- The nut of a hoist's screw brake: the lever's pawl turns it either way, and it clamps or frees the friction discs.
- Datum: the outer disc's face, 40.4 to 65 mm diameter; z toward the user.
- Shaft thread: right-hand, 18 mm, eight starts, lead 16 mm, z 5.2 to 25.5. A 39.8 mm hub ends at z -0.8.
- Travel: 1.3 mm out (30°) to open, 2.2 mm in as discs wear.
- Fixed ring: 66 mm bore, front at z 10.6.
- Pawl: 6 mm thick, z 15.5 to 21.5, pushing at about 35 mm radius.
- Lever: 60 mm hole, z 27 to 29.5, turns on this part.
- Stop cam on the shaft, from z 25.5: 26 mm round, arm 14 mm wide reaching 24 mm; sprung ball at 17.5 mm radius.
- Handwheel at z 32: three M5 screws, 19.5 mm radius; closing spring's 1.8 mm leg, 26.25 mm radius.
- 189 N m at proof load; clamp 8.8 kN at rating.
- 6,000 a year.

One part has to be nut, clamp face and ratchet. It is forged in 42CrMo4, then turned, threaded and milled, and the toothed rim is induction-hardened.

The rear is 65 mm across, to cover the disc and pass the fixed ring. A recess 41 mm wide and 2.2 mm deep lets it pass over the hub as the discs wear.

The 74 mm rim has 14 square-sided gaps, 10 mm wide, so the pawl can drive it either way. At 11 mm the rim is wider than the 6 mm pawl and still covers it after moving 2.2 mm in or 1.3 mm out. At proof load a tooth takes 189/0.035 = 5.4 kN on a base of 5.5 × 11 mm: 89 MPa in shear.

The lever turns on a 59.6 mm boss. In its front, a pocket 8.5 mm deep gives the cam its swing and stops it at 30° open, where the ball finds a dimple. Beside it are the handwheel's threads and a hole for the closing spring's leg.

The model, in build123d:

```python
"""Change gear."""

from math import cos, hypot, radians, sin, tan
from build123d import *

UP = (Align.CENTER, Align.CENTER, Align.MIN)
LEVER_ANGLE = 33.5
BAR_ANGLE = 35
PLATE_T = 6
INNER_Z = 24
OUTER_Z = INNER_Z + PLATE_T
SHEAVE_FRONT = OUTER_Z + 2.3
DISC_D = 65
DISC_T = 3.6
HUB_Z = SHEAVE_FRONT + 0.4
HUB_FLANGE = 5
HUB_L = 17
HUB_D = 40
RATCHET_T = 5.6
RATCHET_Z = HUB_Z + HUB_FLANGE + DISC_T
THREAD_D, THREAD_P, STARTS, THREAD_PLAY, BRAKE_OPEN = 18, 2, 8, 0.25, 30  # Tr18 x 16 P2: it holds while the discs' friction is over 0.13
WEAR_ROOM, WEAR_TURN = 3, 60  # the change gear screws inward as the discs wear to 2.5
LEAD, THREAD_MOUTH = STARTS * THREAD_P, THREAD_D + 1
CHANGE_Z, CHANGE_FRONT, CHANGE_BOSS = RATCHET_Z + RATCHET_T + DISC_T, 82.5, 60
CHANGE_TEETH, CHANGE_R, CHANGE_ROOT, GAP_W, GAP_R, TEETH_Z, TEETH_W = 14, 37, 32.6, 10, 2, 63.5, 11
CAM_R = 13
CAM_REACH = 24
CAM_W = 14
CAM_POCKET = 8.5
BALL_AT = 17.5
DIMPLE_D = 3.4  # in the change gear: the ball drops in and holds the brake open for freewheeling
FREE_COIL_R = 26
FREE_BEND = 3.6
LEG_R, LEG_HOLE, LEG_DEPTH = hypot(FREE_COIL_R, FREE_BEND), 2.4, 6.5  # the hole in which the closing spring's leg stands
SCREW_R, SCREW_ANGLES, SCREW_DEPTH = 19.5, (105, 195, 285), 8


def polar(r, angle, at=(0, 0)):
    return at[0] + r * cos(radians(angle)), at[1] + r * sin(radians(angle))


def outline(corners):
    """A face from corners (x, y) or (x, y, radius)."""
    with BuildSketch() as face:
        with BuildLine():
            Polyline([c[:2] for c in corners], close=True)
        make_face()
        for x, y, r in (c for c in corners if len(c) == 3):
            fillet(face.vertices().sort_by_distance((x, y, 0))[0], r)
    return face.sketch


def turned(profile):
    """A round body about z from corners (r, z)."""
    with BuildPart() as body:
        with BuildSketch(Plane.XZ):
            add(outline(profile))
        revolve()
    return body.part


def ridge_width(r):
    return THREAD_P / 2 + 2 * (THREAD_D / 2 - THREAD_P / 4 - r) * tan(radians(15))


def brake_thread(minor, major, thicker, start, end):
    """The screw of the brake between two heights: eight right-hand trapezoidal ridges."""
    def half(r):
        return (ridge_width(r) + thicker) * 180 / LEAD

    with BuildSketch(Plane.XY.offset(start)) as section:
        with BuildLine():
            for at in (360 * (k / STARTS + start / LEAD) for k in range(STARTS)):
                for side in (-1, 1):
                    ThreePointArc([polar(r, at + side * half(r)) for r in (minor / 2, (minor + major) / 4, major / 2)])
                CenterArc((0, 0), major / 2, at - half(major / 2), 2 * half(major / 2))
                CenterArc((0, 0), minor / 2, at + half(minor / 2), 360 / STARTS - 2 * half(minor / 2))
        make_face()
    return Solid.extrude_linear_with_rotation(section.sketch.face(), (0, 0, start), (0, 0, end - start), 360 * (end - start) / LEAD)


def bored(profile, bore):
    return turned([(bore / 2, profile[0][1]), *profile, (bore / 2, profile[-1][1])])


CHANGE_L, TEETH_FROM = CHANGE_FRONT - CHANGE_Z, TEETH_Z - CHANGE_Z
HUB_ROOM_R, HUB_ROOM = HUB_D / 2 + 0.5, HUB_Z + HUB_L + WEAR_ROOM - CHANGE_Z
CHANGE_GEAR = [(DISC_D / 2, 0), (DISC_D / 2, TEETH_FROM), (CHANGE_R, TEETH_FROM), (CHANGE_R, TEETH_FROM + TEETH_W), (CHANGE_BOSS / 2 - 0.2, TEETH_FROM + TEETH_W),
               (CHANGE_BOSS / 2 - 0.2, CHANGE_L - 0.5), (CHANGE_BOSS / 2 - 0.7, CHANGE_L)]
SCREWS, DIMPLE, GAP_ANGLE = [polar(SCREW_R, a) for a in SCREW_ANGLES], polar(BALL_AT, -BRAKE_OPEN), -90 - LEVER_ANGLE - BAR_ANGLE


def cam_room():
    """What the stop cam sweeps while the brake opens, and while the discs wear."""
    opened, worn = polar(CAM_W / 2, -BRAKE_OPEN - 90), polar(CAM_W / 2, WEAR_TURN + 90)
    with BuildSketch() as room:
        Polygon((0, 0), opened, polar(60, -BRAKE_OPEN, opened), polar(60, WEAR_TURN, worn), worn, align=None)
        Circle(CAM_REACH + 1, mode=Mode.INTERSECT)
        Circle(CAM_R + 1)
        fillet([v for v in room.vertices() if abs(v.Y) > 1], 3.2)
    return room.sketch


with BuildPart() as gear:
    add(bored(CHANGE_GEAR, 0))
    with BuildSketch(Plane.XY.offset(TEETH_FROM)):
        with PolarLocations(CHANGE_ROOT + 5, CHANGE_TEETH, GAP_ANGLE):
            RectangleRounded(10, GAP_W, GAP_R)
    extrude(amount=TEETH_W, mode=Mode.SUBTRACT)
    with BuildSketch(Plane.XY.offset(CHANGE_L)):
        add(cam_room())
    extrude(amount=-CAM_POCKET, mode=Mode.SUBTRACT)
    with Locations([(*at, CHANGE_L) for at in SCREWS]):
        Hole(2.5, SCREW_DEPTH)
        Hole(2.1, SCREW_DEPTH + 3)
    with Locations((-LEG_R, 0, CHANGE_L)):
        Hole(LEG_HOLE / 2, LEG_DEPTH)
    with Locations((*DIMPLE, CHANGE_L - CAM_POCKET - DIMPLE_D / 2)):
        Cone(0, DIMPLE_D / 2, DIMPLE_D / 2, align=UP, mode=Mode.SUBTRACT)
    Cylinder(HUB_ROOM_R, HUB_ROOM, align=UP, mode=Mode.SUBTRACT)
    for z, inward in ((HUB_ROOM, 1), (CHANGE_L - CAM_POCKET, -1)):
        add(turned([(0, z), (THREAD_MOUTH / 2, z), (0, z + inward * THREAD_MOUTH / 2)]), mode=Mode.SUBTRACT)
    add(brake_thread(THREAD_D - THREAD_P, THREAD_D + 2 * THREAD_PLAY, 0, -1, CHANGE_L - CAM_POCKET + 1), mode=Mode.SUBTRACT)

result = gear.part
```
